A small gear motor raises and lowers the cradle of the balance's test weight, and this part turns its rotation into lift.

The shaft is level, 3 mm across with a flat that leaves 2.5 mm, and ends 10 mm from the motor's face. The cradle is acetal, slides on upright pins and rests on your part with a flat underside. That underside must be 10 mm above the shaft's axis when parked and 6 mm above it for a check. Cradle and weight press down with 2.1 N. The parked weight shouldn't try to turn the motor.

Along the shaft there is room from 2.8 mm off the motor's face, where screw heads end, to 10.6 mm, where a rib of the cradle begins. Sideways the cradle's legs leave 11.8 mm from the axis, and the floor is 13.5 mm below it. The motor makes 30 rpm, one turn per check. Dry, no grease. 3,000 a year, please.

Heights of 10 and 6 mm under a flat follower call for a round disc of 8 mm radius, set 2 mm off the shaft. At the top its centre is straight above the shaft, so the parked weight has no lever to turn it. Halfway down the lever is longest: 2.1 N × 2 mm = 4.2 N mm.

PA6 runs well dry against acetal, better than acetal on itself, and 3,000 a year suit a mould. The disc is 6 mm wide, which spreads the contact and reaches the end of the shaft.

A solid disc that thick would sink as it cools. Both faces are therefore recessed by 2 mm, leaving a 2 mm web, a rim of about 2 mm and a 6 mm hub round the shaft.

The bore has the shaft's flat, which carries the torque. It is 0.08 mm under the shaft's diameter, so the cam is pressed on and needs no screw.

CAD program (CadQuery, mm):

```python
"""Cam. The shaft's axis is x = y = 0, along Z; z = 0 lies 4 mm from the motor's face, and +Y is up when parked."""

from math import radians, sqrt, tan
import cadquery as cq

SHAFT_D = 3
SHAFT_FLAT = 2.5
HUB_D = 6
HUB_GRIP = 0.04
CAM_D = 16
CAM_THROW = 2
CAM_W = 6
RECESS = 2


def post(x, y, d0, d1, length):
    """A round post standing on z = 0, d0 across at the foot and d1 at the top."""
    return cq.Workplane(obj=cq.Solid.makeCone(d0 / 2, d1 / 2, length, cq.Vector(x, y, 0)))


def d_bore(z0, z1, grip=HUB_GRIP):
    r = SHAFT_D / 2 - grip
    flat = SHAFT_FLAT - grip - SHAFT_D / 2
    x = sqrt(r**2 - flat**2)
    return (
        cq.Workplane("XY", origin=(0, 0, z0))
        .moveTo(-x, flat)
        .threePointArc((0, -r), (x, flat))
        .close()
        .extrude(z1 - z0)
    )


# The recess around the hub, drafted on both walls
pocket = post(0, CAM_THROW, CAM_D - 4 + 2 * RECESS * tan(radians(3)), CAM_D - 4, RECESS)
hub = post(0, 0, HUB_D, HUB_D + 2 * RECESS * tan(radians(1)), RECESS)
recess = pocket.cut(hub)

result = (
    cq.Workplane("XY")
    .center(0, CAM_THROW)
    .circle(CAM_D / 2)
    .extrude(CAM_W)
    .cut(recess)
    .cut(recess.mirror("XY", (0, 0, CAM_W / 2)))
    .cut(d_bore(0, CAM_W))
)
```
